The lift motor of a camera crane sits behind a strain wave gear in a round housing. We need the piece that centres the motor on the gear and lets both motor and wave generator come out backwards together.

The housing is open at the back with a 140 mm bore, which ends at a flat land reaching in to 110 mm. The land has four M5 threads on a 126 mm circle, at 0°. The motor has a 60 mm square flange 8 mm thick, a 50 mm pilot 3 mm high and four M5 holes on a 70 mm circle, at 45°. Its mounting face must stand 10 mm behind the land.

The motor weighs 1.8 kg, is 130 mm long and lies horizontally. Its torque reaction is about 2 N m. Twelve a year.

Concentricity is the job here; the loads are small. The motor's overhang is about 1.8 × 9.81 × 0.065 = 1.1 N m. A flat ring turned from 6061-T6 is enough, with its bolt circles drilled on the mill.

The ring is 10 mm thick, as the motor's position asks. Its outside is 139.96 mm, a close slide in the housing's bore, and its 50 mm bore takes the motor's pilot. Both diameters can be checked against each other on the lathe.

Four clearance holes on the 126 mm circle let the ring be screwed to the land from behind. The motor's own screws go into M5 threads cut right through the ring. A 16 mm screw through the 8 mm flange has 8 mm of thread. Undoing the four outer screws frees ring, motor and wave generator as one unit.

The part in CadQuery (millimetres):

```python
"""Lift adapter. z = 0 is the housing's output face; the land lies at z = -72, the motor's mounting face at z = -82."""

import cadquery as cq

CLEARANCE = 5.5  # for M5
pilot, pcd, m = 50, 70, 5  # servo motor on a square flange
motor_at = 82
adapter_d, adapter_t, adapter_pcd = 140, 10, 126
EDGE = 0.5  # the usual lead-in chamfer

face, bore = -motor_at, pilot / 2

adapter = (
    cq.Workplane("XY", origin=(0, 0, face))
    .circle(adapter_d / 2 - 0.02)
    .circle(bore)
    .extrude(adapter_t)
)
adapter = adapter.faces("<Z").edges().chamfer(EDGE)
adapter = adapter.faces(">Z").edges(cq.selectors.RadiusNthSelector(-1)).chamfer(EDGE)

# Clearance holes for the adapter's screws
adapter = (
    adapter.faces(">Z").workplane(origin=(0, 0, 0))
    .polarArray(adapter_pcd / 2, 0, 360, 4)
    .hole(CLEARANCE)
)

# Threads for the motor's screws
adapter = (
    adapter.faces(">Z").workplane(origin=(0, 0, 0))
    .polarArray(pcd / 2, 45, 360, 4)
    .hole(m)
)

result = adapter
```
